- Holds 500 mL of two liquids in plain view, lets them part and drains the lower one. Datum: stem tip, on the vertical axis.
- Mouth takes an ASTM E675 size 27 stopper: 27.1 mm wide end, 1:10, 21.5 mm ground. It stands 32.5 mm above the mouth; total height at most 400 mm.
- Outlet takes a level 1:10 plug, 17 mm across at its 4 mm hole, in a 40 mm seat. Its handle reaches 20.5 mm below its axis and must leave 50 mm of stem free.
- A spring, 16.5 mm mean diameter, presses on the seat's small end face.
- Hangs in a 75 to 85 mm ring; stem enters a 12 mm neck.
- Room at least 650 mL; last 10 mL at most 35 mm across; mass at most 290 g.
- 0.5 bar inside; 17 N pull along the plug; 0 to 121 °C; dichloromethane, dilute acid.
- 4,000 a year.

Seeing the boundary through a wall that meets dichloromethane calls for borosilicate glass, blown from tube on a lathe, with neck, barrel and stem sealed on.

- **Body:** an 18° cone under a 104 mm ball holds about 720 mL, and its last 10 mL is 29 mm across. The cone is wide enough to rest in both rings.
- **Wall:** 2 mm carries 0.5 bar at 1.25 MPa; 3 mm would add about 94 g and exceed the mass limit.
- **Barrel:** its axis is 76 mm up, so 55 mm of stem stays free below the handle. The 5 mm ports forgive a plug that seats 0.5 mm off. The small end face is flat outside its 15.6 mm mouth, for the spring.
- **Throat:** 11.5 mm outside and 6.5 mm inside. A 17 N pull at a 21 mm lever gives 2.7 MPa.
- **Seals and tip:** 4 mm fillets join the barrel; the tip is cut at 45° and fire-polished.

Both seats are ground after annealing, so heat cannot spoil them.

The part in CadQuery (millimetres):

```python
"""Vessel."""

from math import cos, radians, sin, tan
import cadquery as cq

TAPER = 1 / 20  # on the radius: every ground cone is 1:10, and sits home in its seat; a hand wedges it by under 0.001
EDGE_R, LEAD_IN = 1, 0.5
EDGE_BREAK = 0.3  # at the barrel's small mouth
SEAT_D = 17
BARREL_L = 40
PORT_D = 5  # wider than the plug's hole, which stays clear if the plug seats 0.5 off
COCK_Z = 76  # its axis above the tip of the stem
BARREL_D, SEAL_R = 24, 4
SMALL_RIM_D, SMALL_RIM_CREST, SMALL_RIM_W = 24.5, 2, 4  # crest and width from the barrel's end
LARGE_RIM_D, LARGE_RIM_CREST, LARGE_RIM_W = 29, 3.5, 4.5
RIM_R = 2
SOCKET_D, SOCKET_L = 27.1, 21.5
MOUTH_Z = 320
NECK_TOP_D, NECK_FOOT_D = 32, 31
LIP_D, LIP_H = 36.5, 4.5
BULB_R, BULB_Z = 52, 246
WALL = 2
CONE_ANGLE, SHOULDER_ANGLE = 18, 20  # from the axis, and from level
KNEE_Z, KNEE_R = 108, 40
THROAT_Z, THROAT_D, THROAT_BORE = 97, 11.5, 6.5
STEM_D, STEM_BORE, TIP_ANGLE, TIP_R = 10.5, 7, 45, 0.5
SWELL_FROM, SWELL_TO = 45, 57  # the stem thickens toward its seal
POINT_Z = TIP_R - TIP_R / tan(radians(90 - TIP_ANGLE) / 2)  # of the bevel as cut, before the flame rounds it
BARREL_END = BARREL_L / 2


def seat_r(x):
    return SEAT_D / 2 + TAPER * x


def socket_r(depth):
    return SOCKET_D / 2 - TAPER * depth


def pear(ball_r, throat_r, neck_r, neck_fillet):
    """From throat to neck: a ball, with the cone and the shoulder tangent to it."""
    def ball(latitude):
        return ball_r * cos(radians(latitude)), BULB_Z + ball_r * sin(radians(latitude))

    cone, shoulder = radians(CONE_ANGLE), radians(SHOULDER_ANGLE)
    knee = ball_r / cos(cone) - (BULB_Z - KNEE_Z) * tan(cone)
    neck_z = BULB_Z + ball_r / cos(shoulder) - neck_r * tan(shoulder)
    return [(throat_r, THROAT_Z, SEAL_R), (knee, KNEE_Z, KNEE_R), ball(-CONE_ANGLE),
            (*ball(90 - SHOULDER_ANGLE), *ball(0)), (neck_r, neck_z, neck_fillet)]


def vessel_outside():
    """The stem starts below its point, to be bevelled."""
    neck = NECK_TOP_D / 2
    return [(0, -1), (STEM_D / 2, -1), (STEM_D / 2, SWELL_FROM), (THROAT_D / 2, SWELL_TO),
            *pear(BULB_R, THROAT_D / 2, NECK_FOOT_D / 2, WALL),
            (neck, MOUTH_Z - LIP_H, EDGE_R), (neck, MOUTH_Z, LIP_D / 2, MOUTH_Z - LIP_H / 2), (0, MOUTH_Z)]


def vessel_room():
    """Open from tip to mouth; it narrows to the two ports where it crosses the barrel."""
    port, blend = SEAT_D / 2 + WALL, BARREL_D / 2 + SEAL_R
    return [(0, -1), (STEM_BORE / 2, -1), (STEM_BORE / 2, COCK_Z - blend, 2 * SEAL_R), (PORT_D / 2, COCK_Z - port, WALL),
            (PORT_D / 2, COCK_Z + port, WALL), (THROAT_BORE / 2, COCK_Z + blend, 2 * SEAL_R),
            *pear(BULB_R - WALL, THROAT_BORE / 2, socket_r(SOCKET_L), 2 * WALL),
            (socket_r(SOCKET_L), MOUTH_Z - SOCKET_L), (socket_r(LEAD_IN), MOUTH_Z - LEAD_IN),
            (socket_r(0) + 2 * LEAD_IN, MOUTH_Z + LEAD_IN), (0, MOUTH_Z + LEAD_IN)]


def barrel_outside():
    small, large = SMALL_RIM_W - BARREL_END, BARREL_END - LARGE_RIM_W
    return [(0, -BARREL_END), (SMALL_RIM_D / 2, -BARREL_END, EDGE_R), (SMALL_RIM_D / 2, SMALL_RIM_CREST - BARREL_END, RIM_R),
            (BARREL_D / 2 + TAPER * small, small, RIM_R), (BARREL_D / 2 + TAPER * large, large, EDGE_R),
            (LARGE_RIM_D / 2, BARREL_END - LARGE_RIM_CREST, RIM_R), (LARGE_RIM_D / 2, BARREL_END, RIM_R), (0, BARREL_END)]


def barrel_room():
    small, large = EDGE_BREAK - BARREL_END, BARREL_END - LEAD_IN
    left, right = -BARREL_END - EDGE_BREAK, BARREL_END + LEAD_IN
    return [(0, left), (seat_r(small) + 2 * EDGE_BREAK, left), (seat_r(small), small),
            (seat_r(large), large), (seat_r(right) + 2 * LEAD_IN, right), (0, right)]


def turned(profile, plane="XZ"):
    """A profile revolved about the y axis of the plane it is drawn on."""
    section = cq.Sketch()
    for start, end in zip(profile, profile[1:] + profile[:1]):
        if len(end) == 4:
            section.arc(start[:2], end[2:], end[:2])
        else:
            section.segment(start[:2], end[:2])
    section.assemble()
    for r, z, radius in (corner for corner in profile if len(corner) == 3):
        section.vertices(cq.selectors.NearestToPointSelector((r, z, 0))).fillet(radius).reset()
    return cq.Workplane(plane).placeSketch(section).revolve(360, (0, 0, 0), (0, 1, 0))


cock = cq.Plane(origin=(0, 0, COCK_Z), xDir=(0, 1, 0), normal=(0, 0, -1))  # its y axis runs along the barrel
tip = cq.Plane(origin=(-STEM_D / 2, 0, POINT_Z), xDir=(0, 1, 0),
               normal=(-sin(radians(TIP_ANGLE)), 0, cos(radians(TIP_ANGLE))))

vessel = (
    turned(vessel_outside())
    .union(turned(barrel_outside(), cock))
    .edges("%BSPLINE").fillet(SEAL_R)  # the seals of throat and stem
    .cut(turned(vessel_room()))
    .cut(turned(barrel_room(), cock))
    .cut(cq.Workplane(tip).rect(4 * STEM_D, 4 * STEM_D).extrude(-STEM_D))  # drip tip, ASTM E1096
    .faces(cq.selectors.ParallelDirSelector(tip.zDir)).edges().fillet(TIP_R)  # fire-polished
)

result = vessel
```
